The front sill is the threshold of a power cabin that a 380 kg tracked robot drives across. It joins two upright posts of 60 mm square tube, 1,670 mm apart over their outer faces, whose lower ends are cut at 45° with the long side outward. Measured from the left outer face, a 60 mm square post stands on the sill at 260 mm, and 50 mm square floor bearers meet its rear at 490, 855 and 1,375 mm. The floor behind is 60 mm above the ground and must run on level. The tracks cross at 855 and 1,375 mm, each 180 mm wide, and on uneven ground the sill may rest only at its ends. It also carries the floor's front edge: about 0.7 kN from the power pack at 490 mm, 0.8 kN from the full oil tank at 183 mm and 0.6 kN of steelwork spread along its length. It lives outdoors in mud. We need 40 a year.

The floor height and the posts call for a 60 mm square section, so the wall is what I choose. In the worst case the sill spans 1,610 mm between post centres with 1.87 kN under each track. The tracks bring 1.0 kN·m under the left one and the floor's load adds 0.34 kN·m there. The largest moment is about 1.34 kN·m, and a 3 mm wall with 11.7 cm³ of section modulus sees 115 MPa. S235 carries that with a factor of 2.

The tube is sawn to 1,670 mm on its long side, with a 45° mitre at each end to match the posts. A square cut would leave a tube end open at the corner, where mud and water collect. The mitre closes it with the weld and needs no cap.

There are no holes. The bearers and the short post are welded on, and the sill is powder coated with the finished frame.

CAD program (build123d, mm):

```python
"""Front sill, drawn along z about its middle.

In the cabin +z points right and +x, the long side, down; the left outer face is at z = -835.
"""

from build123d import *

SIDES = (-1, 1)
LEAD_IN = 0.5
RIVET_NUT = {6: (9, 12, 6.5), 8: (11, 14, 9)}  # hole, length as set, thread; every thread in a tube's wall is one
CABIN_W = 1670
TUBE, TUBE_WALL = 60, 3
HALF = TUBE / 2
X, Y, Z = Vector(1, 0, 0), Vector(0, 1, 0), Vector(0, 0, 1)
CUT = Mode.SUBTRACT


def at(origin, z=Z, x=None):
    """A place with its z, and if given its x, along these ways."""
    z = Vector(z).normalized()
    return Plane(origin=origin, z_dir=z, x_dir=x or (Y if abs(z.X) > 0.9 else X)).location


def rod(d, start, way, length, mode=Mode.ADD):
    """A round boss, or with CUT a hole."""
    with Locations(at(start, way)):
        Cylinder(d / 2, length, align=(Align.CENTER, Align.CENTER, Align.MIN), mode=mode)


def bevel(d, size, mouth, way):
    """A chamfer on the mouth of a bore."""
    with Locations(at(mouth, way)):
        Cone(d / 2 + size, d / 2, size, align=(Align.CENTER, Align.CENTER, Align.MIN), mode=CUT)


def on_tube(face, along, across):
    return face * HALF + Z * along + (Y if face.X else X) * across


length = CABIN_W
size = TUBE
wall = TUBE_WALL
mitred = True
nuts = ()

with BuildPart() as tube:
    with BuildSketch():
        RectangleRounded(size, size, 2 * wall)
        RectangleRounded(size - 2 * wall, size - 2 * wall, wall, mode=CUT)
    extrude(amount=length / 2, both=True)
    for s in SIDES if mitred else ():
        split(bisect_by=Plane((size / 2, 0, s * length / 2), z_dir=(1, 0, -s)))
    for d, face, *place in nuts:
        rod(RIVET_NUT[d][0], on_tube(face, *place), -face, wall, CUT)
        bevel(RIVET_NUT[d][0], LEAD_IN, on_tube(face, *place), -face)

result = tube.part
```
